Between base and torso our robot has an open waist slot, through which a lidar looks forward. We need a black cover for the slot's floor that also hides the cables and posts in its rear half.

Origin: the robot's centre line at floor level, facing -y. The base cover's top is flat at z 214 out to radius 190, with an opening of radius 147.5. Three M4 threads lie under it at radius 155, straight ahead and 40 degrees to each side. Behind, three screw heads at the same radius stand up to z 217. The torso's floor is at z 258; four screw heads at (±85, ±55) hang down to z 255. Four slots in that floor, each 90 wide and 7 deep, at x 0 and y 76, 90, 104 and 118, let in the torso's cooling air and must stay open.

Passing through: the lidar, 76 across at (0, -90); a cable grommet, 36 across at (0, 18); 12 mm posts at (±130, -52) and (±85, 111). The lidar's forward half circle must stay clear. 300 a year; nothing rests on it.

This is a light screen with no load, so I vacuum form it from black ABS and trim it on a router. The wall is 2 mm.

A flat disc of radius 170 lies on the base cover and takes the three front screws. Behind y -22 it rises as a hump to z 256, 2 mm under the torso's floor, and hides the cable trunk and the rear posts. The hump begins 30 mm behind the lidar's case, so the forward half circle is open. It is hollow, which leaves room for the three rear screw heads.

The walls lean 5 degrees and the edges are rounded, 20 mm in plan and 6 mm at the top, so the sheet draws evenly and comes off the tool.

Holes give each neighbour a little room: 80 mm for the lidar, 42 for the grommet, and 14 for the posts and for the screw heads that would otherwise touch the top.

A closed top would choke the torso's air inlet. The four slots in the torso's floor have 2480 mm² of opening, but the 2 mm gap round them, 2 x (90 + 49) = 278 mm long, passes only about 560 mm². So the hump's top has the same four slots, 90 x 7 at y 76, 90, 104 and 118, and air also comes up through the hollow hump from the base.

The part in CadQuery (millimetres):

```python
"""Slot liner."""

import math
import cadquery as cq

CLEAR = {2: 2.4, 3: 3.4, 4: 4.5, 5: 5.5, 6: 6.6}
BASE_TOP = 214
LINER_R, LINER_TOP, LINER_FRONT, LINER_WALL, LINER_DRAFT = 170, 256, -22, 2, 5
SHELL_SCREW_R, SHELL_FRONT_ANGLES = 155, (230, 270, 310)
POST_D = 12
LIDAR_Y = -90
LIDAR_D = 76
TRUNK_Y, TRUNK_D = 18, 30
WAIST_POSTS = [(-130, -52), (130, -52), (-85, 111), (85, 111)]
UPRIGHT = (85, 55)
AIR_SLOT, AIR_SLOT_YS = (90, 7), (76, 90, 104, 118)  # as in the torso's floor


def sin(degrees):
    return math.sin(math.radians(degrees))


def cos(degrees):
    return math.cos(math.radians(degrees))


def pair(x, y):
    return [(-x, y), (x, y)]


def round_about(diameter, angles):
    return [(diameter / 2 * cos(a), diameter / 2 * sin(a)) for a in angles]


SHELL_FRONT_SCREWS = round_about(2 * SHELL_SCREW_R, SHELL_FRONT_ANGLES)


def liner_hump(inset=0):
    """The raised rear of the slot liner, which hides the trunk and the rear posts."""
    r, front = LINER_R - 2 - inset, LINER_FRONT + inset
    x = math.sqrt(r**2 - front**2)
    plan = (
        cq.Sketch()
        .segment((-x, front), (x, front))
        .arc((x, front), (0, r), (-x, front))
        .assemble()
        .vertices()
        .fillet(20 - inset)
        .reset()
    )
    return (
        cq.Workplane("XY", origin=(0, 0, BASE_TOP - 2))
        .placeSketch(plan)
        .extrude(LINER_TOP - inset - BASE_TOP + 2, taper=LINER_DRAFT)
        .faces(">Z")
        .edges()
        .fillet(6 - inset)
    )


outside, inside = liner_hump(), liner_hump(LINER_WALL)
below = cq.Workplane("XY").circle(LINER_R).extrude(BASE_TOP)
top = cq.Workplane("XY", origin=(0, 0, LINER_TOP))

liner = (
    cq.Workplane("XY", origin=(0, 0, BASE_TOP))
    .circle(LINER_R)
    .extrude(LINER_WALL)
    .union(outside)
    .cut(inside)
    .cut(below)
)
liner = (
    liner.copyWorkplane(top)
    .pushPoints([(0, LIDAR_Y)])
    .hole(LIDAR_D + 4, 50)
    .pushPoints([(0, TRUNK_Y)])
    .hole(TRUNK_D + 12, 50)
    .pushPoints(WAIST_POSTS)
    .hole(POST_D + 2, 50)
    .pushPoints(pair(*UPRIGHT))  # room for the uprights' screws
    .hole(14, 50)
    .pushPoints(SHELL_FRONT_SCREWS)
    .hole(CLEAR[4], 50)
    .pushPoints([(0, y) for y in AIR_SLOT_YS])  # lets air up into the torso's inlet
    .slot2D(*AIR_SLOT)
    .cutBlind(-2 * LINER_WALL)
)

result = liner
```
